- One of four upright lifting points on a 1,400 kg robot; this one stands on the right side, front and rear. 800 a year.
- Datum: top of the steel foot that it stands on, and the robot's centreline. The foot is 72 mm wide and runs from 238 to 588 mm out. Heads of M16 screws occupy it up to 340 mm.
- Fork tines, 75 x 40 mm, pass through at right angles to the bracket, centred 524 mm out.
- A crane sling or shackle hooks in above the tine. The robot's turret reaches 452 mm out, higher up.
- A lashing strap for transport also needs a hold.
- Load: 6.9 kN upward, if only two of the four brackets carry.
- Indoors, with knocks from the truck.

All the openings lie in one plane, so this is a flat plate: 20 mm S235, laser-cut and welded to its foot.

The tine window is 84 x 86 mm with 10 mm corners, centred 524 mm out, which leaves 9 mm across a 75 mm tine. Beside it stands an outer leg of 22 x 20 mm. It stands on the free end of the foot and takes little of the load. The screws lie inward, so the load runs down the inner side, which is 97 mm wide less the Ø40 strap hole, and bends it too, 92 mm off the middle of that section. With the whole 6.9 kN it sees 6 MPa of pull and 23 MPa of bending, 29 MPa in all. The neck between the window's upper inner corner and the sloping top sees more: it is 46 x 20 mm, with its middle 57 mm off the load, which makes 6 MPa of pull and 55 MPa of bending, 61 MPa in all, against a yield of 225 MPa.

The Ø40 sling hole sits above the window on the same centreline, outside the turret, with at least 20 mm of plate round it. A second Ø40 hole, 436 mm out, takes the strap. The plate starts at 385 mm, clear of the screw heads, and its top slopes down on both sides of the sling hole; the inner slope leaves the 46 mm neck for the load.

The model, in FreeCAD:

```python
"""Right bracket, drawn lying flat: X is the distance out from the robot's centreline, Y the height over the foot, Z the thickness."""

import FreeCAD as App
import Part
from FreeCAD import Vector

Z = Vector(0, 0, 1)
BRACKET_PLATE = 20
RIGHT_BRACKET = [(385, 0), (588, 0), (588, 123, 10), (524, 211, 14), (385, 55, 10)]
FORK_WINDOW, FORK_WINDOW_Z, SLING_HOLE, SLING_Z, LASH_HOLE = (84, 86), 58, 40, 143, (436, 45, 40)


def outline(corners):
    """A polygon through (u, v) or (u, v, corner radius)."""
    points = [Vector(c[0], c[1], 0) for c in corners]
    solid = Part.Face(Part.makePolygon(points + points[:1])).extrude(Z * BRACKET_PLATE)
    for u, v, r in (c for c in corners if len(c) == 3):
        middle = Vector(u, v, BRACKET_PLATE / 2)
        solid = solid.makeFillet(r, [e for e in solid.Edges if e.CenterOfMass.distanceToPoint(middle) < 0.001])
    return solid


def rectangle(u0, u1, v0, v1, r):
    return outline([(u0, v0, r), (u1, v0, r), (u1, v1, r), (u0, v1, r)])


def centred(u, v, length, width, r):
    return rectangle(u - length / 2, u + length / 2, v - width / 2, v + width / 2, r)


def disc(u, v, d):
    return Part.makeCylinder(d / 2, BRACKET_PLATE, Vector(u, v, 0))


middle = RIGHT_BRACKET[3][0]
plate = outline(RIGHT_BRACKET)
plate = plate.cut(centred(middle, FORK_WINDOW_Z, *FORK_WINDOW, 10))
plate = plate.cut(disc(middle, SLING_Z, SLING_HOLE))
plate = plate.cut(disc(*LASH_HOLE))

result = plate
Part.show(result)
```
